We need the link between shoulder and elbow for the left arm of a small indoor robot, one a year. Datum: the shoulder roll axis at the arm's mid-depth; x outward, y back, z up, in mm.

Shoulder servo, 35.8×19.6×23: lid at y −12.5 facing forward, output on the datum, long end down. It has M2 holes in its back at x ±7.5, z −23.7, and a 6 mm boss there on the axis, through which its lead leaves; the lead's plug needs a way of 10 × 4.2. The shoulder's cheeks run at y ±13.

Elbow centre: x −2, y 0, z −47; the axis's outer end is swung 40° forward. Measured along that axis from the centre, the elbow horn (17 across, four M2 on a 13 circle) faces outward at 17.5. An 18 × 1.2 cap covers its screws. A separate inner cheek joins at 13 inward, with screws 6 either side and 17.9 up. The forearm sweeps a radius of 14.

The hand carries 30 g; the servos stall at 0.49 N·m.

The load path runs from a servo facing forward to an elbow turned by 40°, so I make the outer wall one twisted limb. It grows from 1.9 mm at the shoulder axis to 5.4 mm at z −18, then twists into the elbow's outer cheek. It is a PLA print, laid on its back so that the layers run along the arm.

The servo sits against a 2 mm floor behind it, the outer wall beside it and a seat below. Front and inner side stay open, so it goes in from the front, and two countersunk M2 screws through the floor hold it.

A bridge 5.7 mm high crosses above the forearm, 1 mm clear of its sweep. Its inner end has two spigots, 4.4 mm across, that locate the separate cheek. With that cheek off, the forearm's servo can enter between horn seat and bush. In the outer cheek the countersunk horn screws clamp 2.4 mm of plastic, under a flush recess for the cap.

The part in CadQuery (millimetres):

```python
"""Left upper arm."""

import math
import cadquery as cq

ELBOW_AT, ELBOW_TWIST = (-2, 0, -47), 40  # from the shoulder; the elbow's axis is turned in
SERVO_L = 35.8
SERVO_W = 19.6
SERVO_H = 23
NOSE = SERVO_W / 2
TAIL = SERVO_L - NOSE
BOSS_D = 6
CORNER_IN = 2.3
TAIL_HOLES = [(TAIL - CORNER_IN, k * (NOSE - CORNER_IN)) for k in (1, -1)]
HORN_D = 17
HORN_FACE = 5
HORN_PCD = 13
HUB_D, HUB_H = 7.6, 1
HORN_HOLES = [(a * HORN_PCD / 8 ** 0.5, b * HORN_PCD / 8 ** 0.5) for a in (1, -1) for b in (1, -1)]
FLOOR = 2
FIT = 0.2
GAP = 0.5
LEAD_IN = 0.4
CLEAR_D, PILOT_D, COUNTERBORE_D, SINK_D = 2.3, 1.6, 4.4, 4.5
SCREW_SEAT = HORN_FACE + 2.4
SPIGOT_D = 4.4
SPIGOT_H = 1.2
PILOT_DEPTH = 6
FACE = (SERVO_H + FLOOR) / 2  # a servo's top face, from the middle of its fork
FORK = FACE + GAP  # the cheeks' inner faces
PLUG_WAY = (10, 4.2)
CAP_T = 1.2
CAP_SEAT = SCREW_SEAT + FIT
ARM_CHEEK_T = 4
ARM_ROWS = [(0, 10, 0.2, 3.8, 24.2, 1.2, 0), (-9, 10.2, 0, 6.6, 24.4, 1.6, 0), (-18, 10.2, -0.6, 10.4, 25, 2, 3), (-26, 10.2, -4, 12.6, 25, 2.5, 17),
            (-34, 10.4, -9.4, 10.4, 22.2, 2.5, 35)]  # z, centre x, centre y, thickness, depth, corner radius, twist
ELBOW_R, ELBOW_BRIDGE, BRIDGE_BOW, BRIDGE_R = 10.5, (15, 20.7), 2.6, 1.8
ELBOW_ROWS = [(z, FORK - 1, FACE + CAP_SEAT + CAP_T, -ELBOW_R, ELBOW_R, 2) for z in (6, 0)]
ELBOW_CAP_D = 18
ELBOW_SCREWS = [(k * 6, 17.9) for k in (1, -1)]


def pos(x, y, z):
    return cq.Location((x, y, z))


def seat(at, out, tail):
    """Where a servo or a horn sits: z along its output, x toward the long end of its case."""
    return cq.Location(cq.Plane(origin=at, xDir=tail, normal=out))


def spots(at, points, z=0):
    return [at * pos(x, y, z) for x, y in points]


ARM_SEAT = seat((0, -FACE, 0), (0, -1, 0), (0, 0, -1))


def block(x, y, z, at=pos(0, 0, 0)):
    """A rectangular pad or pocket between the given limits."""
    centre = at * pos(sum(x) / 2, sum(y) / 2, sum(z) / 2)
    return cq.Workplane(cq.Plane(centre)).box(abs(x[1] - x[0]), abs(y[1] - y[0]), abs(z[1] - z[0]))


def both(half):
    return -half, half


def turned(*steps):
    """A solid of revolution about z through (diameter, z) steps."""
    points = [(0, steps[0][1]), *((d / 2, z) for d, z in steps), (0, steps[-1][1])]
    return cq.Workplane("XZ").polyline(points).close().revolve(360, (0, 0, 0), (0, 1, 0))


def bore(places, *steps):
    """A stepped hole at each place, or a round boss."""
    tool = turned(*steps)
    return tool.newObject([tool.val().moved(place) for place in places])


def plan(at, x0, x1, y0, y1, radius):
    face = cq.Face.makePlane(y1 - y0, x1 - x0)
    face = face.fillet2D(radius, face.Vertices()).clean()
    return face.moved(at * pos((x0 + x1) / 2, (y0 + y1) / 2, 0)).outerWire()


def skin(rows, at):
    """The sections of a limb, for a loft."""
    return [plan(at * pos(0, 0, z), *size) for z, *size in rows]


def round_end(row, radius, trim):
    """Rows that close a cheek round its axis, from the tip inward; the rim draws in by trim at the two sides."""
    z, x0, x1, y0, y1, corner = row
    rows = []
    for angle in map(math.radians, (10, 24, 42, 65)):
        half, drawn = abs(radius) * math.sin(angle), 1 - math.sqrt(1 - math.cos(angle) ** 4)
        a, b = x0 + trim[0] * drawn, x1 - trim[1] * drawn
        rows.append((z + radius * math.cos(angle), a, b, -half, half, min(corner, 0.8 * half, 0.45 * (b - a))))
    return rows


def plug_way(at, z):
    """A keyhole for a servo's plug"""
    return block(both(PLUG_WAY[0] / 2), both(PLUG_WAY[1] / 2), z, at)


def floor_spots(at, holes=TAIL_HOLES):
    flip = cq.Location((0, 0, 0), (1, 0, 0), 180)
    return [spot * flip for spot in spots(at, holes, -SERVO_H - FLOOR)]


def sunk_holes(places, depth, access):
    return bore(places, (CLEAR_D, -depth), (CLEAR_D, (CLEAR_D - SINK_D) / 2), (SINK_D, 0), (SINK_D + FIT, 0), (SINK_D + FIT, access))


def pilots(places, depth=PILOT_DEPTH, d=PILOT_D):
    return bore(places, (d, -depth), (d, -0.3), (d + 0.6, 0))


def horn_seat(body, at, face, access):
    """The recess for the 17 mm horn, the pilot for its hub, and four holes on its 13 mm circle."""
    recess, hub = HORN_D + 2 * FIT, HUB_D + FIT
    top = HORN_FACE + HUB_H + FIT
    return (
        body
        .cut(bore([at], (recess + 2 * LEAD_IN, face), (recess, face + LEAD_IN), (recess, HORN_FACE), (hub, HORN_FACE), (hub, top)))
        .cut(bore([at], (COUNTERBORE_D, top), (COUNTERBORE_D, SCREW_SEAT + access)))  # to the horn's centre screw
        .cut(sunk_holes(spots(at, HORN_HOLES, SCREW_SEAT), SCREW_SEAT - HORN_FACE, access))
    )


def spigots(body, places):
    """Two spigots locate and clock a loose cheek; its tapping screws go into them"""
    return (
        body
        .union(bore(places, (SPIGOT_D, -0.5), (SPIGOT_D, SPIGOT_H - 0.3), (SPIGOT_D - 0.6, SPIGOT_H)))
        .cut(pilots([place * pos(0, 0, SPIGOT_H) for place in places], PILOT_DEPTH + SPIGOT_H))
    )


def make_left_upper_arm():
    """A wall outside the roll servo twists into the elbow's outer cheek."""
    elbow, end = cq.Location(ELBOW_AT, (0, 0, 1), -ELBOW_TWIST), -TAIL - FIT
    elbow_seat = elbow * seat((FACE, 0, 0), (1, 0, 0), (0, 0, -1))
    wall = [plan(cq.Location((x, y, z), (0, 0, 1), -twist), *both(thick / 2), *both(deep / 2), corner)
            for z, x, y, thick, deep, corner, twist in ARM_ROWS]
    half = ELBOW_R - 0.3
    bridge = (  # a rounded rib, bowed forward under the servo
        cq.Workplane(cq.Plane(elbow * pos(0, 0, ELBOW_BRIDGE[0])))
        .moveTo(-FORK, -half)
        .lineTo(-FORK, half)
        .lineTo(FORK + 2, half)
        .lineTo(FORK + 2, -half)
        .threePointArc((1, -half - BRIDGE_BOW), (-FORK, -half))
        .close()
        .extrude(ELBOW_BRIDGE[1] - ELBOW_BRIDGE[0])
        .edges("%CIRCLE")
        .fillet(BRIDGE_R)
    )
    floor = (  # floor behind the servo
        cq.Workplane("XZ", origin=(0, FACE, 0))
        .moveTo(-NOSE - FIT, 0)
        .threePointArc((0, NOSE + FIT), (NOSE + FIT, 0))
        .lineTo(NOSE + 1, 0)
        .lineTo(NOSE + 1, end - FLOOR)
        .lineTo(-NOSE - FIT, end - FLOOR)
        .close()
        .extrude(FLOOR)
    )
    tip = ELBOW_ROWS[-1:] + round_end(ELBOW_ROWS[-1], -ELBOW_R, (0, 2))[::-1]
    arm = (
        cq.Workplane(obj=cq.Solid.makeLoft(wall + skin(ELBOW_ROWS, elbow)))
        .union(cq.Workplane(obj=cq.Solid.makeLoft(skin(tip, elbow))))
        .cut(block((-10, FORK), both(20), (-20, ELBOW_BRIDGE[0]), elbow))
        .union(bridge)
        .union(floor)
        .union(block((-NOSE + 1, NOSE + 0.6), (-2, FACE - 1), (end - FLOOR + 0.4, end)))  # seat under the servo
        .cut(block((-20, NOSE + FIT), (-24, FACE - FLOOR), (end, 12)))
        .cut(block(both(20), (-24, -FACE - FLOOR), (end, 12)))
        .cut(block(both(20), (FACE, 24), (ARM_ROWS[1][0], 12)))  # flush with the floor, under the shoulder's cheek
        .cut(block((-FORK - ARM_CHEEK_T, -FORK), both(ELBOW_R), (0, ELBOW_BRIDGE[1] + 2 * FIT), elbow))
        .cut(bore([ARM_SEAT * pos(0, 0, -SERVO_H)], (BOSS_D + 0.6, -3), (BOSS_D + 0.6, -LEAD_IN), (BOSS_D + 0.6 + 2 * LEAD_IN, 0)))
        .cut(sunk_holes(floor_spots(ARM_SEAT), FLOOR, 8))
        .cut(plug_way(ARM_SEAT * pos(0, 0, -SERVO_H), (-3, 0)))
    )
    arm = horn_seat(arm, elbow_seat, GAP, 1)
    arm = arm.cut(bore([elbow_seat], (ELBOW_CAP_D + FIT, CAP_SEAT), (ELBOW_CAP_D + FIT, CAP_SEAT + 2 * CAP_T)))
    return spigots(arm, [elbow * seat((-FORK, y, z), (-1, 0, 0), (0, 1, 0)) for y, z in ELBOW_SCREWS])


result = make_left_upper_arm()
```
